Work spindle of a dividing head; 400 a year. Positions run forward from the front bearing's shoulder, z = 0.
- Front taper bearing: 50 mm bore, z = -21.75 to 0. Rear: 40 mm bore, z = -134 to -115, set by an M40 x 1.5 nut 22 mm wide behind it.
- Worm wheel: 45 mm bore, z = -70.5 to -38.5, key 14 x 9 x 28, circlip behind; pressed on from the rear.
- Brass lock shoes with 44 mm saddles grip at z = -112 to -92.
- Index plate with chuck: 56 mm bore, seated at z = +12, three M8 screws on a 74 mm circle.
- A fixed 90 mm bore surrounds the front end up to z = +10; grease must stay behind it.
- Morse 4 centres in front; 22 mm bar passes through; an arbor expands in a 26 H7 seat, 45 mm deep, at the rear.
- Loads: 60 Nm, and 1,500 N across the axis at z = +163.

Everything behind the shoulder goes on from the rear, so the diameters fall that way: 50, 45, 44, 40 mm. The wheel seat is 45.05 mm for a press fit, with a keyseat and a circlip groove.

In front stands an 89 mm flange, 12 mm thick. It backs the bearing, takes the three M8 threads, and carries an O-ring groove that seals in the 90 mm bore. Ahead of it are the 56 mm register and a 55 mm threaded nose. The M8 holes run right through the flange, inside the O-ring: blind ones with a 2 mm floor would lose another 2 mm to the drill's point and 3.75 mm to the tap's run-out, and keep only about 4 mm of full thread. Grease would creep out along dry threads, so I have the screws fitted with anaerobic thread sealant, on degreased threads; it is renewed whenever the index plate comes off.

The bore is 25 mm, opening to the Morse 4 taper in front and to 26 mm at the tail. At the shoulder the taper is 28.4 mm wide, so the wall is 10.8 mm. The moment there is 1,500 x 0.163 = 245 Nm, which gives about 22 MPa. Stiffness and wear govern, not strength.

I choose 42CrMo4, bought tempered to 30 HRC, then turned, threaded and milled. The seats, flange, taper and tail are ground last, with no hardening afterwards to distort the fits.

CAD program (OpenSCAD, mm):

```openscad
// Spindle. Here z runs forward from the head's tilt axis; the front bearing's shoulder, the brief's z = 0, is at z = 56 (FLANGE_BACK).

$fn = 96;
eps = 0.01;

SLIP = 0.02;
LEAD_IN = 0.5;
FRONT_BEARING = [50, 90, 21.75, 20, 17];  // ISO 355 30210
REAR_BEARING = [40, 68, 19, 19, 14.5];    // ISO 355 32008
FRONT_SEAT = FRONT_BEARING[0] + SLIP;
FLANGE_D = 89;
FLANGE_BACK = 56;
FLANGE_FACE = 68;
REAR_CUP = -59;
SPINDLE_TAIL = -100;
REAR_NUT = REAR_CUP - REAR_BEARING[2];
O_RING_GROOVE = [86.6, 59.5, 62.5];  // floor diameter, back, front
ARBOR_SEAT = 26;  // H7, for the expanding arbor of the differential gears
ARBOR_DEEP = 45;
REGISTER_D = 56;
REGISTER_END = 92;
NOSE_THREAD = 55;
NOSE_END = 112;
LOCK_LAND = 44;
SPINDLE_BORE = 25;
MT4_D = 31.267;  // Morse 4 socket
MT4_TAPER = 0.0519;
MT4_DEEP = 107;
WHEEL_KEY = [14, 9, 28, 5.5];  // width, height, length, depth in the shaft
WHEEL_CLIP = [42.5, 1.75];     // groove diameter, clip thickness
DIAL_SCREW_R = 37;
MODULE = 2;
SPUR_TEETH = 28;
SPUR_CENTRES = MODULE * SPUR_TEETH;
WHEEL_TEETH = 40;
WHEEL_W = 20;
WHEEL_L = 32;
WHEEL_BORE = 45;
WORM_D = 31;
WHEEL_SEAT = WHEEL_BORE + 0.05;
WORM_DROP = (MODULE * WHEEL_TEETH + WORM_D) / 2;
WORM_AT = [sqrt(pow(SPUR_CENTRES, 2) - pow(WORM_DROP, 2)), -WORM_DROP];
WHEEL_FACE = WORM_AT[0] + WHEEL_W / 2;

clip = WHEEL_FACE - WHEEL_L;
clip_back = clip - WHEEL_CLIP[1] - 0.1;

function toward(a, b, distance) = a + (b - a) / norm(b - a) * distance;

// A half section of [diameter, z] corners, revolved about z; a third number chamfers its corner.
module turned(corners) {
    n = len(corners);
    at = [for (c = corners) [c[0] / 2, c[1]]];
    points = [
        for (i = [0 : n - 1])
            each len(corners[i]) > 2
                ? [for (end = [at[(i + n - 1) % n], at[(i + 1) % n]]) toward(at[i], end, corners[i][2])]
                : [at[i]]
    ];
    rotate_extrude() polygon(points);
}

module keyseat(d, z, key) {
    translate([d / 2 - key[3], 0, z])
        rotate([90, 0, 90])
            linear_extrude(key[1])
                hull()
                    for (side = [-1, 1])
                        translate([0, side * (key[2] - key[0]) / 2])
                            circle(d = key[0]);
}

difference() {
    turned([
        [SPINDLE_BORE, SPINDLE_TAIL],
        [REAR_BEARING[0], SPINDLE_TAIL, 1], [REAR_BEARING[0], REAR_NUT],
        [37.5, REAR_NUT], [37.5, REAR_NUT + 3],
        [REAR_BEARING[0], REAR_NUT + 3], [REAR_BEARING[0], REAR_CUP + 2],
        [LOCK_LAND, REAR_CUP + 2], [LOCK_LAND, clip - 8],
        [WHEEL_BORE, clip - 8], [WHEEL_BORE, clip_back],
        [WHEEL_CLIP[0], clip_back], [WHEEL_CLIP[0], clip],
        [WHEEL_SEAT, clip], [WHEEL_SEAT, WHEEL_FACE],
        [FRONT_SEAT, WHEEL_FACE, LEAD_IN], [FRONT_SEAT, FLANGE_BACK],
        [FLANGE_D, FLANGE_BACK, LEAD_IN], [FLANGE_D, O_RING_GROOVE[1]],
        [O_RING_GROOVE[0], O_RING_GROOVE[1]], [O_RING_GROOVE[0], O_RING_GROOVE[2]],
        [FLANGE_D, O_RING_GROOVE[2]], [FLANGE_D, FLANGE_FACE, LEAD_IN],
        [REGISTER_D - SLIP, FLANGE_FACE], [REGISTER_D - SLIP, REGISTER_END],
        [52, REGISTER_END], [52, REGISTER_END + 4],
        [NOSE_THREAD, REGISTER_END + 4], [NOSE_THREAD, NOSE_END, 1.5],
        [SPINDLE_BORE, NOSE_END]
    ]);

    // Arbor seat
    translate([0, 0, SPINDLE_TAIL - eps])
        cylinder(d = ARBOR_SEAT, h = ARBOR_DEEP + eps);

    // Morse socket
    translate([0, 0, NOSE_END - MT4_DEEP])
        cylinder(d1 = MT4_D - MT4_TAPER * MT4_DEEP, d2 = MT4_D + MT4_TAPER * eps, h = MT4_DEEP + eps);

    keyseat(WHEEL_BORE, WHEEL_FACE - WHEEL_L / 2, WHEEL_KEY);

    // Dial screws; the holes open into the grease space, so the M8 threads are fitted with sealant
    for (angle = [0, 120, 240])
        rotate([0, 0, angle])
            translate([DIAL_SCREW_R, 0, FLANGE_BACK - eps])
                cylinder(d = 8, h = FLANGE_FACE - FLANGE_BACK + 2 * eps);
}
```
